- Insulates one side of a coil from the steel core, and from the coil next to it, in a 200 V class motor.
- Section, in mm from the motor's axis with the tooth along x: tooth flank at y = 1.4; slot bounded at x = 12.7 by the tooth's shoe, which ends at y = 2.55 and leaves the slot's mouth open from there to the middle, and closed at x = 15.7 by the core's back. The slot's middle, at 15° to the tooth, is the border with the next coil.
- The core is 17 long. At each end an insulator continues the tooth's flank by 1.5.
- The coil is wound in place with 0.27 wire, and each tooth is still separate at that time. The slot side must be open for winding and closed afterwards.
- Every tenth of a millimetre is lost to copper.
- Two for each of twelve coils: 2,400,000 a year.

Moulded walls thin enough for this slot would be hard to fill, so I fold the liner from 0.125 mm polyester film. It is cut on a steel-rule die and creased hot over a bar.

One strip, about 11 mm wide when flat, goes all round the coil side. It starts with a 1.4 mm lip, runs down the core's back, along the tooth and up the shoe, and ends in a flap that lies over the lip. Past the shoe's tip the film alone keeps the wire out of the slot's mouth, over the last 0.85 mm to the slot's middle. Lip and flap are held open while the coil is wound, then shut. The flap stops 0.01 mm short of the slot's middle. With the neighbour's flap, two films part the coils.

The liner is 20 mm long: 17 mm of core plus 1.5 mm at each end. It thus laps the end insulators, and no wire can touch the edge of the steel. Folds have an inside radius of 0.2 mm.

The model, in build123d:

```python
"""Slot liner. Film all round one side of a coil. Lip and flap are held open for winding; shut, they also part the coil from the next phase."""

from math import cos, radians, tan
from build123d import *

POLES = 12
SHEETS = 34
SHEET_T = 0.5
TOOTH_W = 2.8
SHOE_AT = 12.7
YOKE_AT = 15.7
LINER_T, LINER_R, LINER_LEG, LINER_LIP, LINER_PLAY = 0.125, 0.2, 3.68, 1.4, 0.01
LINER_LAP = 1.5  # the liners stand out of the core by this much, and lie on the flanks of the insulators' bridges
STACK_L = SHEETS * SHEET_T
LINER_L = STACK_L + 2 * LINER_LAP
HALF_SLOT = radians(180 / POLES)


def slot_line(x, inset):
    """The point at x that lies so far inside the middle of the slot."""
    return x, x * tan(HALF_SLOT) - inset / cos(HALF_SLOT)


def liner_path():
    """The middle of the film: its lip, along yoke, tooth and shoe, and its flap over the lip."""
    h = LINER_T / 2
    return [(YOKE_AT - LINER_LIP, LINER_LEG - h), (YOKE_AT - h, LINER_LEG - h), (YOKE_AT - h, TOOTH_W / 2 + h), (SHOE_AT + h, TOOTH_W / 2 + h),
            slot_line(SHOE_AT + h, h + LINER_PLAY), slot_line(YOKE_AT - LINER_T, h + LINER_PLAY)]


with BuildPart() as liner:
    with BuildSketch():
        with BuildLine():
            FilletPolyline(*liner_path(), radius=LINER_R + LINER_T / 2)
        trace(line_width=LINER_T)
    extrude(amount=LINER_L / 2, both=True)

result = liner.part
```
